This is the keel's middle member. It reaches forward under a spinning weapon, carries the robot's front foot and is the lower bearing of the weapon's shaft.

Datum: the rearmost crosswise pin, x forward. Crosswise 4.8 mm pins hold it at 0, 8, 16, 32, 64 and 96 mm, between side beams whose grid planes are 4 mm either side of its centre. The side beams end at 99.7 mm. The foot's pin enters from below at 112 mm. The upright shaft, a cross axle 4.78 mm across, turns at 630 rpm at 120 mm, and a 7.4 mm bush rests on the top face round it.

Pins have a 6.0 mm collar and a 5.5 mm lip, each needing a recess 0.8 mm deep. The floor is 7.2 mm below the arm's centre line. The foot carries 3 N; a hit puts 60 N sideways on the shaft's hole. Five thousand a year, used indoors.

The hit governs. From the shaft at 120 mm to the weakest hole, the crosswise one at the last pin, at 96 mm, 60 N makes 1440 N mm. A 7.8 mm square bar with a crosswise 4.9 mm hole and its recesses has a section modulus of about 23 mm³ against sideways bending. That gives 63 MPa, and ABS yields at about 45 MPa: in ABS, the arm would fail at this hole. So it is moulded in PA6-GF30, which carries about 100 MPa even when damp, 1.6 times what the hit asks. The upright hole at 104 mm has about 55 mm³ and sees 960 N mm, only 17 MPa.

The bar stays 0.1 mm inside the grid plane on each side and clears the floor by 3.3 mm. It has sixteen holes, 8 mm apart. The first three are crosswise, the next ten alternate upright and crosswise, and the last three are upright for the foot and the shaft. The shaft has 0.12 mm of play. The bush bears only on the flat behind the shaft's axis, about half its rim. The arm's glass wears the acetal shaft and bush more than ABS would; both are pushed together by hand, and are changed when the play grows.

The mould parts at half height, with two slides for the crosswise holes. Its gate is at the rear end, so that no two flows meet head-on at the hole at 96 mm, where the glass-filled nylon would lose about half its strength. Both ends are rounded in side view, and the front end in plan too.

CAD program (FreeCAD, mm):

```python
"""Skid arm, moulded in PA6-GF30: in ABS, a hit on the shaft would overload the crosswise hole at the last pin."""

import math
import FreeCAD as App
import Part
from FreeCAD import Vector

PITCH = 8.0
BEAM_H = 7.8
HOLE, RECESS, RECESS_DEEP = 4.9, 6.2, 0.8  # round hole, and the recess at each of its mouths
SEAT = (PITCH - BEAM_H) / 2 + RECESS_DEEP  # from a grid plane to the floor of a recess
POCKET_W, POCKET_SIDE, POCKET_DEEP = 2.0, 2.6, 2.6  # the two small pockets between neighbouring holes
DRAFT = 0.6
SLOPE = math.tan(math.radians(DRAFT))
X, Y, Z = Vector(1, 0, 0), Vector(0, 1, 0), Vector(0, 0, 1)
ALONG = {"y": App.Rotation(X, -90), "z": App.Rotation()}  # turns a feature's own Z onto that axis


def row(pattern):
    return [(Vector(n * PITCH, 0, 0), "z" if sign == "o" else "y") for n, sign in enumerate(pattern)]


def turned(points):
    corners = [Vector(r, 0, z) for r, z in points]
    return Part.Face(Part.makePolygon(corners + corners[:1])).revolve(Vector(), Z, 360)


def both_ends(half):
    """A profile (r, z) and its mirror image below z = 0."""
    return half + [(r, -z) for r, z in reversed(half) if z]


def round_hole(high=BEAM_H):
    floor, mouth = high / 2 * PITCH / BEAM_H - SEAT, high / 2 + 0.02
    return turned(both_ends([(HOLE / 2, 0), (HOLE / 2 + floor * SLOPE, floor), (RECESS / 2 - 0.02, floor), (RECESS / 2, mouth), (0, mouth)]))


def pocket_section(inset, z):
    half_angle = math.atan2(POCKET_W / 2, POCKET_SIDE - 0.6)
    tip, side = 0.6 + inset / math.sin(half_angle), POCKET_SIDE - inset
    half = (side - tip) * math.tan(half_angle)
    return Part.makePolygon([Vector(-half, side, z), Vector(0, tip, z), Vector(half, side, z), Vector(-half, side, z)])


def pockets():
    inset = POCKET_DEEP * math.tan(math.radians(1))
    pocket = Part.makeLoft([pocket_section(inset, BEAM_H / 2 - POCKET_DEEP), pocket_section(0, BEAM_H / 2)], True, True)
    pair = [pocket, pocket.mirror(Vector(), Y)]
    return pair + [p.mirror(Vector(), Z) for p in pair]


def drill(holes):
    tool = round_hole()
    return [tool.transformed(App.Placement(at, ALONG[axis]).toMatrix()) for at, axis in holes]


def lighten(holes):
    """Pockets between neighbouring upright holes."""
    upright = [at for at, axis in holes if axis == "z"]
    between = [(a + b) * 0.5 for a, b in zip(upright, upright[1:]) if abs((b - a).Length - PITCH) < 0.01]
    return [pocket.translated(at) for at in between for pocket in pockets()]


def link(a, b, width):
    """A round-ended strip from a to b, along X in the XZ plane."""
    end, up = X * (width / 2), Z * (width / 2)
    return Part.Face(Part.Wire([
        Part.Arc(a - up, a - end, a + up).toShape(),
        Part.LineSegment(a + up, b + up).toShape(),
        Part.Arc(b + up, b + end, b - up).toShape(),
        Part.LineSegment(b - up, a - up).toShape(),
    ]))


def outline(inset, z):
    """The beam from above: square at the first hole, round at the last."""
    left, half = -PITCH / 2 + inset, width / 2 - inset
    a, b = Vector(left, -half, z), Vector(span, -half, z)
    c, d = Vector(span, half, z), Vector(left, half, z)
    return Part.Wire([
        Part.LineSegment(a, b).toShape(),
        Part.Arc(b, Vector(span + half, 0, z), c).toShape(),
        Part.LineSegment(c, d).toShape(),
        Part.LineSegment(d, a).toShape(),
    ])


pattern = "---" + "o-" * 5 + "ooo"
holes = row(pattern)
span = (len(pattern) - 1) * PITCH
width = BEAM_H

upper = Part.makeLoft([outline(0, 0), outline(BEAM_H / 2 * SLOPE, BEAM_H / 2)], True, True)
beam = upper.fuse(upper.mirror(Vector(), Z)).removeSplitter()

side = link(Vector(0.05, 0, 0), Vector(span - 0.05, 0, 0), BEAM_H + 0.05)
beam = beam.common(side.translated(Y * -PITCH).extrude(Y * (2 * PITCH)))

beam = beam.cut(drill(holes))
beam = beam.cut(lighten(holes))

result = beam
Part.show(result)
```
